- Covers the joint between a tower's two shells, and frames four cameras.
- Datum: centre of the lowest camera, with y up the flank.
- Shell edges run parallel, 63.6 mm apart, from y −102 to y 984.
- Camera bezels are 52 mm round, at y 0, 300, 600 and 900. Their faces lie 0.5 mm below the shells' edges, and should end flush with the strip.
- Each bezel has a boss for an M3 screw, 33 mm above its centre and 2 mm below its face.
- Screw heads of the shells lie 24.5 mm each side of the centre line at y −50, 450 and 950, 0.85 mm lower than the bosses.
- It is brushed by books and hands, and comes off whenever a shell does.
- The tower's foot, at y −102, stands 23 mm clear of the robot's base, so fingers reach the strip's lower edge.
- 200 a year.

The strip must be flat, tough and quick to remove, so it is laser cut from 2 mm aluminium and powder coated. The 2 mm fills the step from boss to bezel face, and the powder, about 0.07 mm a side, leaves the strip some 0.14 mm proud.

At 62 mm wide it leaves 0.8 mm to each shell, and at 1,086 mm long it runs the full height of the joint. The camera holes are 52.6 mm, 0.3 mm clear all round. Five 3.4 mm holes take M3 screws, so one key frees it.

Four of the screws sit on the bezels' bosses. With those alone, the lower end would reach 135 mm below the lowest screw, which is a long free end for 2 mm sheet. It would hang on two ribs, each 4.7 mm wide, beside the lowest camera hole, and a finger that pulls its edge with 12 N would bend them for good (9.4 × 2² / 6 = 6.3 mm³, at 190 MPa for 5052-H32, over 102 mm).

So the fifth screw holds the end, on the centre line at y −75, 27 mm from the edge. The worst pull is then at a corner, 41 mm from this screw. Even if only 20 mm of the sheet's width takes the bend at the screw's head, it needs about 60 N to bend for good (20 × 2² / 6 = 13.3 mm³, at 190 MPa, over 41 mm). Above this screw, a knock inward is caught by the shells' screw heads at y −50, 0.85 mm below the strip. Below it, a knock bends the sheet over the spacer under the screw, and a corner bears about as much as in a pull.

The lowest bezel ends at y −38, too high to carry a boss for the fifth screw. The camera rail, which lies 5.5 mm behind the strip and carries the bezels, needs an M3 clinch nut at y −75, and on it a spacer 5.5 mm high and 8.5 mm across with a 3.4 mm bore, bonded on so that it stays when the strip comes off. Both are asked of the rail's designer.

The model, in CadQuery:

```python
"""Side strip. Here y = 0 lies 90.5 mm below the centre of the lowest camera, and z = 0 is the strip's back."""

import math
import cadquery as cq


def cos(a):
    return math.cos(math.radians(a))


CLEAR = {3: 3.4, 4: 4.5, 5: 5.5, 6: 6.6}  # ISO 273 medium
SEAM = 0.6  # added to a bezel's diameter: a gap of 0.3 all round
TOWER_ROWS = [(200, 202, 215, 52, 900), (760, 189, 205, 88, 430), (1320, 176, 185, 125, 210)]
FLANK_LEAN = math.degrees(math.atan((TOWER_ROWS[0][1] - TOWER_ROWS[2][1]) / (TOWER_ROWS[2][0] - TOWER_ROWS[0][0])))
TRIM_Z = 210
TRIM_T = 5
SHELL_Z0, SHELL_Z1 = TRIM_Z + TRIM_T, 1296
STRIP_W = 62
STRIP_T = 2
FLOOR_Z, FLOOR_T = SHELL_Z0 + 0.5, 6
FLOOR_TOP = FLOOR_Z + FLOOR_T
BEZEL_D = 52
FLANK_CAMERAS, STRIP_SCREW_UP = [312 + 300 * i for i in range(4)], 33
STRIP_FOOT_DOWN = 75  # from the lowest camera to the screw that holds the strip's lower end


def moved(points, x, y):
    return [(a + x, b + y) for a, b in points]


def along_flank(z):
    return (z - FLOOR_TOP) / cos(FLANK_LEAN)


CAMERA_PORTS = [(0, along_flank(z)) for z in FLANK_CAMERAS]
STRIP_HOLES = moved(CAMERA_PORTS, 0, STRIP_SCREW_UP) + moved(CAMERA_PORTS[:1], 0, -STRIP_FOOT_DOWN)

strip = (
    cq.Workplane("XY")
    .box(STRIP_W, along_flank(SHELL_Z1) - along_flank(TRIM_Z), STRIP_T, centered=(True, False, False))
    .translate((0, along_flank(TRIM_Z), 0))
)
strip = strip.cut(cq.Workplane("XY").pushPoints(CAMERA_PORTS).circle((BEZEL_D + SEAM) / 2).extrude(STRIP_T))
strip = strip.cut(cq.Workplane("XY").pushPoints(STRIP_HOLES).circle(CLEAR[3] / 2).extrude(STRIP_T))

result = strip
```
